Straight after the motor of a micro servo comes a gear that runs at about 4,100 rpm on a fixed 1.2 mm steel pin, resting on a pad at z 0 and carrying the next gear on the pin at z 2.3. The motor's pinion stands 5.44 mm from the pin (9 teeth, module 0.2, shift +0.4, tip radius 1.17 mm, z −0.1 to 1.5) and must be slowed 5:1; on the other side, 6.02 mm away, this gear drives a wheel of 39 teeth, module 0.25, shift −0.45, tip radius 5.03 mm, between z 0.9 and 2.1, at 39:9. Flanks are 22.5°, the torque is 5 N·mm at overload, the deck lies 0.15 mm below z 0, a bearing beside the gear limits its radius to 4.75 mm, and 300,000 a year will work in dry or damp air.

At 5 N·mm strength is not the problem; filling teeth of module 0.2 is. Plain nylon flows into them more readily than a glass-filled grade and runs quietly at this speed.

The 5:1 step gives 45 teeth with a tip radius of 4.62 mm, inside the 4.75 mm limit. A face of 0.7 mm is enough for the load and leaves 0.2 mm below the wheel that starts at z 0.9. Above it the 9-tooth pinion rises to z 2.3, where its end carries the next gear.

The bore is 1.24 mm, 0.04 mm over the pin, with a 0.15 mm chamfer at the foot for easy fitting. The web is fed from below through three gates. Their dimples are 0.35 mm deep, half the web, because the deck is only 0.15 mm away and a stub would rub on it.

The model, in build123d:

```python
"""First gear. Driven by the motor; the lowest gear on the pin."""

from math import acos, cos, pi, radians, sin, tan
from build123d import *

COVER_H = 5.4
MIDDLE_H = 10.8
DECK_Z = COVER_H + MIDDLE_H
RUNNING_PLAY = 0.04  # on the diameter, where a moulded bore runs on a ground 1.2 mm axle
LEAD_IN = 0.15
STAGES = [(9, 45, 0.2), (9, 39, 0.25), (9, 31, 0.3), (7, 23, 0.4)]
PRESSURE_ANGLE = 22.5  # a steep flank, for stout roots
SHIFTS = [0.4, 0.45, 0.6, 0.3]  # each pinion is shifted out and its wheel in
ADDENDA = [(0.95, 1.0), (0.9, 1.05), (0.82, 1.1), (0.96, 0.91)]  # of pinion and wheel at each stage, in modules
ROOT_CLEARANCE, ROOT_ROUND, THINNING = 0.15, 0.54, 0.025  # in modules
FIRST_FACE = 0.7
SECOND_FACE = 1.2
PAD_H = 0.15
WHEEL_GAP = 0.2
FIRST_Z = DECK_Z + PAD_H
SECOND_Z = FIRST_Z + FIRST_FACE + WHEEL_GAP
THIRD_Z = SECOND_Z + SECOND_FACE + WHEEL_GAP
FIRST_H = THIRD_Z - FIRST_Z
FIRST_GATE_R = 2.6
GATES = 3
GATE_SEAT_D = 1.4
FIRST_GATE_SINK = 0.35
PIN_D = 1.2
FOOT = (Align.CENTER, Align.CENTER, Align.MIN)


def tip_radii(stage):
    """Of the pinion and of the wheel."""
    (pinion, wheel, module), (pinion_addendum, wheel_addendum) = STAGES[stage], ADDENDA[stage]
    return module * (pinion / 2 + SHIFTS[stage] + pinion_addendum), module * (wheel / 2 - SHIFTS[stage] + wheel_addendum)


def gear_outline(stage, teeth, shift, tip, first_tooth):
    """Involute spur teeth with fully rounded roots; first_tooth is the angle of one tooth's middle."""
    alpha, module = radians(PRESSURE_ANGLE), STAGES[stage][2]
    base, root = module * teeth / 2 * cos(alpha), tip - module * (sum(ADDENDA[stage]) + ROOT_CLEARANCE)
    at_base = (pi / 2 + 2 * shift * tan(alpha) - THINNING) / teeth + tan(alpha) - alpha
    start = max(base, root + module * ROOT_ROUND)
    radii = [start + (tip - start) * f for f in (0, 0.12, 0.35, 0.65, 1)]
    flank = [(r, at_base - tan(acos(base / r)) + acos(base / r)) for r in radii]
    edges = []
    for k in range(teeth):
        def at(r, angle):
            angle += radians(first_tooth) + 2 * pi * k / teeth
            return Vector(r * cos(angle), r * sin(angle))
        foot, pitch = flank[0][1], 2 * pi / teeth
        edges += [Edge.make_spline([at(r, side * a) for r, a in flank]) for side in (-1, 1)]
        edges.append(Edge.make_three_point_arc(at(tip, -flank[-1][1]), at(tip, 0), at(tip, flank[-1][1])))
        edges.append(Edge.make_three_point_arc(at(start, foot), at(root, pitch / 2), at(start, pitch - foot)))
    return Face(Wire(edges))


def pinion_outline(stage, facing):
    """A tooth points at the wheel that it drives, which lies at the angle facing."""
    return gear_outline(stage, STAGES[stage][0], SHIFTS[stage], tip_radii(stage)[0], facing)


def wheel_outline(stage, facing):
    """A gap points at the pinion that drives it."""
    teeth = STAGES[stage][1]
    return gear_outline(stage, teeth, -SHIFTS[stage], tip_radii(stage)[1], facing + 180 / teeth)


def gate_seats(radius, depth):
    """The dimples of a ring of gates, up from z = 0."""
    with BuildPart(mode=Mode.PRIVATE) as seats:
        with PolarLocations(radius, GATES):
            Cone(GATE_SEAT_D / 2, GATE_SEAT_D / 2 - depth / 2, depth, align=FOOT)
    return seats.part


def rims(part, z, d):
    """The round edges of that diameter at that height."""
    return [e for e in part.edges().filter_by(GeomType.CIRCLE) if abs(e.arc_center.Z - z) < 1e-4 and abs(2 * e.radius - d) < 0.02]


with BuildPart() as gear:
    extrude(wheel_outline(0, 0), FIRST_FACE)
    extrude(pinion_outline(1, 180), FIRST_H)
    Cylinder((PIN_D + RUNNING_PLAY) / 2, FIRST_H, align=FOOT, mode=Mode.SUBTRACT)
    chamfer(rims(gear, 0, PIN_D + RUNNING_PLAY), LEAD_IN)
    add(gate_seats(FIRST_GATE_R, FIRST_GATE_SINK), mode=Mode.SUBTRACT)

result = gear.part
```
